The deck ties together the four arm roots of a small indoor quadrotor and carries its computer cage. Datum: the aircraft's middle, z = 0 on the arms' tops, mm.

- Arms lie on the diagonals, at 45°, 135°, 225° and 315°; each root is 30 wide and ends 60 out.
- Each arm takes four M2.5 screws from above: 34.6 out and 7 either side, 53.7 out and 11.3 either side. Heads are 4.7 across and 1.4 high.
- The cage's floor is flat, 2.4 thick, with its underside at z = 15. It has four 5.8 holes, 25 from the middle on the x and y axes.
- Two straps round deck and cage hold the cage down.
- A hard landing on one leg pushes that arm's root inward with about 145 N; full thrust gives 59 N.
- Ten are needed a year.

I print the deck flat in PETG, solid, with everything else rising from it, so it needs no supports. It is 3.2 mm thick. At the two outer screw holes of one root the deck is 34.8 mm wide, and they leave 29 × 3.2 = 93 mm², so 145 N is under 2 MPa. The edge curves in to 45.5 mm between the arms.

The cage has to stand clear of sixteen screw heads. A hollow cross 11.8 mm high does that. Its bars are 64 × 22 mm and run along x and y, while all the screws lie beside the diagonals, so a driver reaches every one.

Near the ends of the bars stand four 5 mm pegs, 3.4 mm long. They pass through the cage's floor and leave 0.4 mm of play all round, enough for the scatter of two prints. They only locate the cage; the straps hold it.

CAD program (FreeCAD, mm):

```python
"""Deck."""

import FreeCAD as App
import Part
from FreeCAD import Vector
from math import cos, radians, sin

ARM_ANGLES = (225, 315, 45, 135)  # rotors 1 to 4
M25_CLEAR = 2.9
ROOT_END = 60
ROOT_W = 30
POST_Y = 11.3
TOP_SCREWS = [(34.6, 7), (34.6, -7), (53.7, POST_Y), (53.7, -POST_Y)]
DECK_T = 3.2  # keeps a hard landing under 2 MPa
DECK_WAIST, RISER_H, RISER_L, RISER_W = 45.5, 11.8, 64, 22
PEG_D = 5
PEG_R = 25
TRAY_FLOOR = 2.4
Z = Vector(0, 0, 1)


def turned(x, y, angle):
    a = radians(angle)
    return Vector(x * cos(a) - y * sin(a), x * sin(a) + y * cos(a), 0)


def round_corners(solid, height, radius):
    """Fillet the upright edges of a prism standing on z = 0."""
    edges = [e for e in solid.Edges if abs(e.CenterOfMass.z - height / 2) < 0.01]
    return solid.makeFillet(radius, edges)


def rounded_cross(length, width, height, radius):
    bar = Part.makeBox(length, width, height, Vector(-length / 2, -width / 2, 0))
    bar = round_corners(bar, height, radius)
    return bar.fuse(bar.rotated(Vector(), Z, 90)).removeSplitter()


def slot(length, width, height, x):
    """Slot along y, centred on (x, 0)."""
    r, c = width / 2, (length - width) / 2
    p1, p2 = Vector(x + r, -c, 0), Vector(x + r, c, 0)
    p3, p4 = Vector(x - r, c, 0), Vector(x - r, -c, 0)
    wire = Part.Wire([
        Part.LineSegment(p1, p2).toShape(),
        Part.Arc(p2, Vector(x, c + r, 0), p3).toShape(),
        Part.LineSegment(p3, p4).toShape(),
        Part.Arc(p4, Vector(x, -c - r, 0), p1).toShape(),
    ])
    return Part.Face(wire).extrude(Vector(0, 0, height))


DECK_SCREWS = [turned(x, y, a) for a in ARM_ANGLES for x, y in TOP_SCREWS]

plan = []
for a in (45, 135, 225, 315):
    start = turned(ROOT_END, -ROOT_W / 2, a)
    end = turned(ROOT_END, ROOT_W / 2, a)
    plan.append(Part.LineSegment(start, end).toShape())
    plan.append(Part.Arc(end, turned(DECK_WAIST, 0, a + 45), turned(ROOT_END, -ROOT_W / 2, a + 90)).toShape())
deck = Part.Face(Part.Wire(plan)).extrude(Vector(0, 0, DECK_T))
deck = round_corners(deck, DECK_T, 3)

strap_slot = slot(26, 3.5, DECK_T + 2, 37.5).translated(Vector(0, 0, -1))
cutters = [strap_slot.rotated(Vector(), Z, a) for a in (0, 90, 180, 270)]
cutters += [Part.makeCylinder(M25_CLEAR / 2, DECK_T + 2, p - Z) for p in DECK_SCREWS]
deck = deck.cut(cutters)

# a hollow cross lifts the cage over the screw heads
riser = rounded_cross(RISER_L, RISER_W, RISER_H, 1.5)
hollow = rounded_cross(2 * (PEG_R - PEG_D), RISER_W - 5, RISER_H, 1.5)
riser = riser.cut(hollow).translated(Vector(0, 0, DECK_T))

peg_h = TRAY_FLOOR + 1
peg = Part.makeCylinder(PEG_D / 2, peg_h, Vector(PEG_R, 0, DECK_T + RISER_H))
top = [e for e in peg.Edges if abs(e.CenterOfMass.z - (DECK_T + RISER_H + peg_h)) < 0.01]
peg = peg.makeChamfer(0.6, top)
pegs = [peg.rotated(Vector(), Z, a) for a in (0, 90, 180, 270)]

result = deck.multiFuse([riser] + pegs).removeSplitter()
Part.show(result)
```
